Please design the piece that joins a robot's upper arm tube to the elbow's output hub. Datum: the hub's outer face on the elbow axis, z pointing into your part.

The hub is 146 mm across and fills z 0 to 18, with 16 radial M6 threads at z 9. A 1.5 mm elastic band covers the screws.

The tube's axis crosses the elbow axis squarely at z 103, and the tube ends 105 from that axis. It is aluminium, 120 outside, bored to 111, narrowing to 110.7 from 44 in. On the side away from the hub, 25 from its end, it has M6 clearance holes at −45°, 0° and 45° and a 5 mm dowel hole at 22.5°, counted from z toward −y, with x along the tube.

A cable bundle 9.2 thick passes from tube to hub. The elbow's peak torque is 841 N m about z. Splashes and knocks are usual. The number is 200 a year.

The part turns a corner and must be hollow for the cables, so it is sand cast in A356. One core runs from the hub's mouth to the tube's and is held at both ends. Walls are 7 mm. The closed end is rounded to 40 mm, which sheds knocks.

The hub's socket is 146 H7, 18 deep. Sixteen countersunk radial screws draw it onto the hub; at about 8 kN each, friction holds 16 × 8,000 × 0.2 × 0.073 = 1,870 N m, over twice the peak.

On the other side a spigot 50 mm long enters the tube. It is 110.6 across for a bond gap of 0.2 mm, with a land of 110.9 at its root that centres the tube. Its wall is 9 mm, which gives the three M6 threads their depth. At its root the peak gives 841,000 / 67,600 = 12 MPa. The dowel fixes the tube's angle.

CAD program (FreeCAD, mm):

```python
"""Elbow bracket. The upper arm's end, which takes the elbow joint's hub."""

import math
import FreeCAD as App
import Part
from FreeCAD import Vector

BAND_T = 1.5
HEAD_SUNK = 0.4

# drum of the medium joint
R = 85
NECK_R = R - 0.5
FLANGE_M = 6
# output hub
HUB_D = 146
HUB_H = 18
HUB_SCREW = 20
HUB_SCREWS = 16

BOND_GAP, BORING, SPIGOT_WALL = 0.2, 0.5, 9
LAND_L, LAND_H = 6, 0.15  # a land at each end of the bond centres the spigot
TUBE_SCREW_ANGLES = (-45, 0, 45)  # on the far side
LINK_DOWEL = 5
LINK_DOWEL_ANGLE = 22.5
# the upper arm's tube
TUBE_D, TUBE_WALL, SPIGOT = 120, 5, 50
SPIGOT_R = TUBE_D / 2 - TUBE_WALL + BORING - BOND_GAP
COLLAR_R, COLLAR_REACH, COLLAR_BEVEL = 77, 105, 4
ELBOW_R, ELBOW_L, ELBOW_END_R, ELBOW_BRANCH, ELBOW_WALL = 96, 208, 40, 103, 7
SUNK_HEAD = 2.24  # ISO 10642, in thread diameters
O = Vector(0, 0, 0)
X = Vector(1, 0, 0)
Y = Vector(0, 1, 0)
Z = Vector(0, 0, 1)


def tan(angle):
    return math.tan(math.radians(angle))


def round_piece(*points):
    """A round piece along z, from (radius, z) or (radius, z, fillet)."""
    places = [Vector(p[0], 0, p[1]) for p in points]
    bends = []  # where each corner begins and ends, and its arc
    for i, p in enumerate(points):
        corner = places[i]
        if len(p) == 2:
            bends.append((corner, corner, None))
            continue
        before = (places[i - 1] - corner).normalize()
        after = (places[(i + 1) % len(places)] - corner).normalize()
        half = before.getAngle(after) / 2
        start = corner + before * (p[2] / math.tan(half))
        end = corner + after * (p[2] / math.tan(half))
        middle = corner + (before + after).normalize() * (p[2] / math.sin(half) - p[2])
        bends.append((start, end, Part.Arc(start, middle, end).toShape()))

    edges = []
    last = bends[-1][1]
    for start, end, arc in bends:
        edges.append(Part.LineSegment(last, start).toShape())
        if arc:
            edges.append(arc)
        last = end
    return Part.Face(Part.Wire(edges)).revolve(O, Z, 360)


def on_branch(shape):
    """Turns a piece along z onto the drum's branch, along x."""
    place = App.Placement(Vector(0, 0, ELBOW_BRANCH), App.Rotation(Vector(1, 0, 1), 180))
    return shape.transformed(place.toMatrix())


def branch_body():
    """The branch along z, solid: a collar with its spigot."""
    end, land = COLLAR_REACH + SPIGOT, SPIGOT_R + LAND_H
    return round_piece((0, 0), (COLLAR_R, 0), (COLLAR_R, COLLAR_REACH - COLLAR_BEVEL), (COLLAR_R - COLLAR_BEVEL, COLLAR_REACH),
                       (land, COLLAR_REACH), (land, COLLAR_REACH + LAND_L), (SPIGOT_R, COLLAR_REACH + LAND_L),
                       (SPIGOT_R, end - 1), (SPIGOT_R - 1, end), (0, end))


def collar_room(past=1):
    """The cored room of a collar and its spigot, along z."""
    r, bore = COLLAR_R - ELBOW_WALL, SPIGOT_R - SPIGOT_WALL
    throat, end = COLLAR_REACH - ELBOW_WALL, COLLAR_REACH + SPIGOT + past
    return round_piece((0, 0), (r, 0), (r, throat - (r - bore)), (bore, throat), (bore, end), (0, end))


def hub_socket():
    """What the neck is cut to, up from its face on z = 0: bore H7 for the output hub, seat of the band and radial holes."""
    r, seat = HUB_D / 2, NECK_R - BAND_T
    bore = round_piece((0, 0), (r + 0.5, 0), (r, 0.5), (r, HUB_H), (0, HUB_H))
    band = Part.makeCylinder(R + 0.5, HUB_H).cut(Part.makeCylinder(seat, HUB_H))

    # bore and countersink for a screw that holds the hub in its neck
    hole_r, sink_r = (FLANGE_M + 0.2) / 2, SUNK_HEAD * FLANGE_M / 2 + HEAD_SUNK
    hole = round_piece((0, 0.3), (sink_r + 0.3, 0.3), (hole_r, hole_r - sink_r), (hole_r, -HUB_SCREW), (0, -HUB_SCREW))
    hole = hole.rotated(O, Y, 90).translated(Vector(seat, 0, HUB_H / 2))
    return [bore, band] + [hole.rotated(O, Z, 360 * (k + 0.5) / HUB_SCREWS) for k in range(HUB_SCREWS)]


def spigot_holes():
    """Threads for a tube's screws, and the reamed hole for its dowel."""
    base = Vector(SPIGOT_R - SPIGOT_WALL - 1, 0, COLLAR_REACH + SPIGOT / 2)
    holes = []
    for d, angles in ((6, TUBE_SCREW_ANGLES), (LINK_DOWEL, [LINK_DOWEL_ANGLE])):
        for angle in angles:
            hole = Part.makeCylinder(d / 2, SPIGOT_WALL + 2, base, X)
            holes.append(on_branch(hole.rotated(O, Z, angle)))
    return holes


def elbow_drum(inset=0):
    """The round-ended drum of the elbow bracket; with an inset, its room."""
    r, end = ELBOW_R - inset, ELBOW_L - inset
    neck, flare = (HUB_D / 2 - 4 if inset else NECK_R), HUB_H + 3
    drum = round_piece((0, 0), (neck, 0), (neck, flare), (r, flare + r - neck, 12),
                       (r, end - r * tan(3), ELBOW_END_R - inset), (0, end))
    return drum.rotated(O, Z, 180)


bracket = elbow_drum().fuse(on_branch(branch_body())).removeSplitter()
for room in [on_branch(collar_room()), elbow_drum(ELBOW_WALL)] + hub_socket() + spigot_holes():
    bracket = bracket.cut(room)

result = bracket
Part.show(result)
```
